Three bowed leaves together form the shock spring of a prosthetic leg; design the one in the middle.

- Its centre line, from the top: 14.5 mm straight, radius 40 through 28 degrees, 3 straight, radius 360 through 13, 3 straight, radius 80 through 9, 24.5 straight, all bending the same way. The top heads down and forward, 60 degrees below horizontal.
- The neighbouring leaves are 2.5 mm apart, face to face. A 0.25 mm bearing foil lies on each side.
- The top 10.5 mm lies in a pocket 22.6 mm wide with rounded corners, and slides there by 1 mm.
- At the bottom, two M6 bolts 13 mm apart, 6 mm from the end, clamp it to a seat 26 mm wide.
- The spring may not be wider than the 39 mm shank behind it.
- Bending is greatest halfway: 11.7 N m at each step for 3 million steps, and 19 N m at full stroke.
- Damp; 400 a year.

The gap less two foils leaves 2 mm of thickness, so width is what I can choose. At 32 mm the step gives 11,700 / (32 × 2² / 6) = 548 MPa, and full stroke 890 MPa. Hardened spring steel should carry both, though its life is to be tested.

Bending fades toward the ends, so the width does too. It is full over the middle and narrows to about 17 mm at the top, which also lets the tip slide in its pocket. At the bottom it is still about 26 mm, enough to leave over 3 mm of steel beside the two 6.6 mm bolt holes.

The blank is laser-cut with its holes, rolled to the bow and then hardened. The edges are ground afterwards, because a cut edge is where a fatigue crack would start. That leaves bare steel, which rusts in the damp, and a rust pit starts a crack just as well. So the finished leaf gets a zinc-flake coat, about 0.01 mm thick, which unlike electroplating puts no hydrogen into hardened steel. It is blasted clean beforehand, not pickled, because acid would put hydrogen in too. The coat spreads the neighbouring leaves by 0.02 mm, no more than the strip's own thickness varies.

The model, in CadQuery:

```python
"""Middle leaf. The main leaf bows it, and its tongue slides 1 mm.

x points forward and z up. The origin is not on the leaf: the middle of its top end is at x 25.05, z 259, HELPER_SHORT down the line from LEAF_START.
"""

import math
import cadquery as cq

LEAF_T = 2  # of steel; the zinc-flake coat adds about 0.01 on each face
LEAF_W = 32
LEAF_PLAN = [(263, 16), (197, LEAF_W), (160, LEAF_W), (103, 26)]  # z, width: seen from the front
LEAF_START = (24.3, 260.3, -60)  # x, z and heading of the middle leaf's centre line
LEAF_LEGS = [(16, 0), (40, -28), (3, 0), (360, -13), (3, 0), (80, -9), (24.5, 0)]  # (length, 0) or (radius, turn)
FOIL_T = 0.25
HELPER_SHORT = 1.5
LEAF_BOLT_AT = 6
LEAF_BOLT_PITCH = 13
CLEAR = {5: 5.5, 6: 6.6, 8: 9}
LEAF_HALF = 1.5 * LEAF_T + FOIL_T  # of the three leaves together


def sin(degrees):
    return math.sin(math.radians(degrees))


def cos(degrees):
    return math.cos(math.radians(degrees))


def poses(start, legs):
    """x, z and heading at each end of the straights and arcs of a strip."""
    out = [start]
    for size, turn in legs:
        x, z, a = out[-1]
        if turn:
            r = math.copysign(size, turn)
            out.append((x + r * (sin(a + turn) - sin(a)), z - r * (cos(a + turn) - cos(a)), a + turn))
        else:
            out.append((x + size * cos(a), z + size * sin(a), a))
    return out


def beside(pose, along=0.0, left=0.0):
    x, z, a = pose
    return (x + along * cos(a) - left * sin(a), z + along * sin(a) + left * cos(a))


def track(outline, ends, legs, left):
    """Draws on along the edges that run beside a strip's line."""
    for pose, (_, turn) in zip(ends, legs):
        point = beside(pose, 0, left)
        outline = outline.tangentArcPoint(point, relative=False) if turn else outline.lineTo(*point)
    return outline


def strip(start, legs, right, left):
    """Side view of a bent strip between two offsets."""
    ends = poses(start, legs)
    outline = cq.Workplane("XZ").moveTo(*beside(ends[0], 0, right))
    outline = track(outline, ends[1:], legs, right).lineTo(*beside(ends[-1], 0, left))
    return track(outline, ends[-2::-1], legs[::-1], left).close()


def on_strip(pose, along=0.0, left=0.0):
    """A plane on a strip's face: x along it, y across the leg, z to its left."""
    x, z = beside(pose, along, left)
    return cq.Plane((x, 0, z), (cos(pose[2]), 0, sin(pose[2])), (-sin(pose[2]), 0, cos(pose[2])))


LEAF = poses(LEAF_START, LEAF_LEGS)
LEAF_END = (*LEAF[-1][:2], LEAF[-1][2] + 180)  # looking back up the leaf
HELPER_START, HELPER_LEGS = (*beside(LEAF_START, HELPER_SHORT), LEAF_START[2]), [(LEAF_LEGS[0][0] - HELPER_SHORT, 0), *LEAF_LEGS[1:]]
LEAF_BOLT = on_strip(LEAF_END, LEAF_BOLT_AT)  # z points back to the shank
LEAF_BOLTS = [(0, side * LEAF_BOLT_PITCH / 2) for side in (-1, 1)]
right = -LEAF_T / 2

side = [(width / 2, z) for z, width in LEAF_PLAN]
plan = cq.Workplane("YZ").polyline([(-y, z) for y, z in side] + side[::-1]).close().extrude(2 * LEAF_W)
bolts = cq.Workplane(LEAF_BOLT).pushPoints(LEAF_BOLTS).circle(CLEAR[6] / 2).extrude(2 * LEAF_HALF, both=True)

result = (
    strip(HELPER_START, HELPER_LEGS, right, right + LEAF_T)
    .extrude(LEAF_W, both=True)
    .intersect(plan)
    .cut(bolts)
)
```
